Please design the piece that carries two sliding glass doors along a terrarium's front. It sits on the top edge of an upright 4 mm glass plate. Datum: that edge and the plate's front face.

- Doors, 4 mm thick: 0 to 4 and 5.8 to 9.8 mm behind the datum, lower edges 1.5 mm above it. To come out, a door has only 3.5 mm of lift at worst.
- A 1 mm vent sheet needs its front edge held: edge 6.3 mm back, underside 1.5 mm below the datum, holes from 16.1 mm back.
- An air inlet in the plate starts 31 mm below its top.
- Side panes: 592 mm apart.

Each door weighs 6 N. A forearm 80 mm wide may press down anywhere with 100 N, and a hand on a door with 50 N. Wet soil, 20 to 40 °C. We need 3,000 a year.

One constant section does all three jobs, so I extrude it in rigid PVC, which wet soil does not harm, and saw it to 591 mm. That leaves 0.5 mm at each end for growth in the heat.

The two grooves are 4.8 mm wide, for 0.8 mm of play, and 3 mm deep, so a door clears the lip with 0.5 mm of lift left. The front groove lies straight over the plate. Below, two legs 10.5 mm long straddle the glass with 0.4 mm each side for glue, well clear of the air inlet. Behind them a 4.5 mm ledge and a 1.5 mm slot take the vent's edge.

The rear groove overhangs the plate. A forearm on its lip bends the 1.5 mm web to 100 × 7/(80 × 1.5²/6) = 23 MPa, about half of what PVC bears. The 1 mm rib between the doors is only 3 mm high, so a hand's push bends it little. Corners are rounded to 0.4 mm, and a shallow flute runs along the face.

CAD program (FreeCAD, mm):

```python
"""Lower rail. Two shallow grooves over a channel for the front plate. Origin: the rail's own face, 1.9 mm in front of the plate's, level with the plate's top."""

import FreeCAD as App
import Part
from FreeCAD import Vector

LENGTH = 600
GLASS = 4  # the plate and the doors
BOND = 0.5  # silicone between two panes
INSIDE = LENGTH - 2 * GLASS
SPAN = INSIDE - 2 * BOND  # all that stands between the sides
RAIL_WALL, RAIL_R = 1.5, 0.4
RAIL_WEB = 1  # the rib between the doors
PLAY = 0.4  # each side of a pane
GROOVE = GLASS + 2 * PLAY
TRACK_PITCH = GROOVE + RAIL_WEB
LEG_PITCH = GROOVE + RAIL_WALL  # the legs that straddle a fixed pane
RAIL_W = TRACK_PITCH + GROOVE + 2 * RAIL_WALL
LOWER_H = 15
LOWER_GROOVE = 3
LOWER_LEG = LOWER_H - LOWER_GROOVE - RAIL_WALL
FLUTE_R, FLUTE_DEEP = 2, 0.3  # line along the lower rail's face
SLOT, LEDGE = 1.5, 4.5  # take the vent's front edge

top = RAIL_WALL + LOWER_GROOVE
leg_back = LEG_PITCH + RAIL_WALL

section = [
    # legs and ledge
    (0, -LOWER_LEG),
    (RAIL_WALL, -LOWER_LEG),
    (RAIL_WALL, 0),
    (LEG_PITCH, 0),
    (LEG_PITCH, -LOWER_LEG),
    (leg_back, -LOWER_LEG),
    (leg_back, -SLOT - RAIL_WALL),
    (leg_back + LEDGE, -SLOT - RAIL_WALL),
    (leg_back + LEDGE, -SLOT),
    (leg_back, -SLOT),
    (leg_back, 0),
    (RAIL_W, 0),
    # grooves
    (RAIL_W, top),
    (RAIL_W - RAIL_WALL, top),
    (RAIL_W - RAIL_WALL, RAIL_WALL),
    (RAIL_WALL + TRACK_PITCH, RAIL_WALL),
    (RAIL_WALL + TRACK_PITCH, top),
    (RAIL_WALL + GROOVE, top),
    (RAIL_WALL + GROOVE, RAIL_WALL),
    (RAIL_WALL, RAIL_WALL),
    (RAIL_WALL, top),
    (0, top),
]

flute = Part.makeCylinder(
    FLUTE_R,
    SPAN,
    Vector(-SPAN / 2, FLUTE_DEEP - FLUTE_R, RAIL_WALL / 2),
    Vector(1, 0, 0),
)

outline = Part.makePolygon([Vector(-SPAN / 2, y, z) for y, z in section + section[:1]])
rail = Part.Face(outline).extrude(Vector(SPAN, 0, 0))
long_edges = [e for e in rail.Edges if e.BoundBox.XLength > SPAN / 2]
result = rail.makeFillet(RAIL_R, long_edges).cut(flute)

Part.show(result)
```
